One servomotor of a robot's wrist drives the farthest of three wheels on a common axis. Design its pinion. Distances run from the motor's face along its shaft, in mm.
- Shaft: 24 diameter, from a shoulder at 16 to its end at 46, with an 8 mm key and an M8 thread in the end. The end washer is 32 across and 4 thick, under a cap screw.
- Driven wheel: module 2, 62 teeth, 20° pressure angle, teeth from 54 to 66, axis 102 away.
- Two other wheels, 128 across, turn on that same axis at 16 to 28 and 35 to 47; don't touch them.
- The gear room is 92 across and ends at 69.
- Torque 12 N m, 29 at peak; 3,000 rpm, in grease.
- The motor's bearings must not take any fitting force.
- Needed: 1,500 a year.

The wheel's teeth begin 8 mm beyond the shaft's end, so the pinion has to reach past it. It is 50 mm long: from the shoulder a hub 46 mm across and 38 long, then 12 mm of teeth. The hub clears the two nearer wheels by 15 mm.

Module 2 and 102 mm between axes give 40 teeth, 84 mm over the tips. At peak the tooth force is 29 / 0.04 = 720 N, light for this width. Case-hardening steel 16MnCr5, turned, hobbed and hardened, gives flanks that last at 3,000 rpm.

The bore slides on by hand over the key. From the toothed end a 34 mm recess goes 19 mm deep, to 47 mm from the motor's face. That is 1 mm beyond the shaft's end, so the washer presses on the pinion and clamps it to the shoulder. The screw's head stays inside the recess.

CAD program (CadQuery, mm):

```python
"""Long pinion. Its toothed end is at z = 0, 66 from the motor's face, and z runs back toward the motor."""

import math
import cadquery as cq


def polar(radius, angle):
    return radius * math.cos(math.radians(angle)), radius * math.sin(math.radians(angle))


WRIST_KEY = (8, 7, 25, 4, 3.3)  # width, height, length, in shaft, in hub
EDGE_BREAK = 0.5
PRESSURE_ANGLE, BACKLASH = 20, 0.1
LONG_PINION = (2, 40, 12, 24, 46, 50, WRIST_KEY, (34, 19))


def half_tooth(module, teeth, radius):
    """Half the angle that an involute tooth takes up at that radius, in degrees."""
    pitch, pressure = module * teeth / 2, math.radians(PRESSURE_ANGLE)
    there = math.acos(min(1, pitch * math.cos(pressure) / radius))
    return math.degrees((math.pi * module / 2 - BACKLASH) / (2 * pitch) + math.tan(pressure) - pressure - math.tan(there) + there)


module, teeth, width, bore, hub, length, key, mouth = LONG_PINION  # the bore is H7
key_width, _, _, _, in_hub = key

# The turned blank: teeth from z = 0, then the hub, with its square outside corners broken.
smallest = cq.selectors.RadiusNthSelector(0)
blank = (
    cq.Workplane("XY")
    .circle(module * (teeth + 2) / 2)
    .extrude(width)
    .edges("%CIRCLE")
    .chamfer(EDGE_BREAK)
    .faces(">Z")
    .workplane()
    .circle(hub / 2)
    .extrude(length - width)
    .faces(">Z")
    .edges()
    .chamfer(EDGE_BREAK)
    .faces("<Z")
    .workplane()
    .cboreHole(bore, *mouth)
    # both ends of the bore, then the mouth
    .edges(smallest)
    .chamfer(EDGE_BREAK)
    .faces("<Z")
    .edges(smallest)
    .chamfer(EDGE_BREAK)
)

pitch, step = module * teeth / 2, 360 / teeth
root, over = pitch - 1.25 * module, pitch + 1.1 * module
start = max(root + 0.2 * module, pitch * math.cos(math.radians(PRESSURE_ANGLE)))
flank = [(r, step / 2 - half_tooth(module, teeth, r)) for r in (start, (start + over) / 2, over)]
(_, foot), (middle, half), (_, tip) = flank
gap = (
    cq.Workplane("XY")
    .moveTo(*polar(start, -foot))
    .threePointArc(polar(middle, -half), polar(over, -tip))
    .lineTo(*polar(over, tip))
    .threePointArc(polar(middle, half), polar(start, foot))
    .lineTo(*polar(root, foot))
    .lineTo(*polar(root, -foot))
    .close()
    .extrude(width)
    .val()
)
gaps = cq.Workplane("XY").polarArray(0, step / 2, 360, teeth).eachpoint(lambda place: gap.moved(place))
keyway = cq.Workplane("XY").box(bore / 2 + in_hub, key_width, length, centered=(False, True, False))

result = blank.cut(gaps).cut(keyway)
```
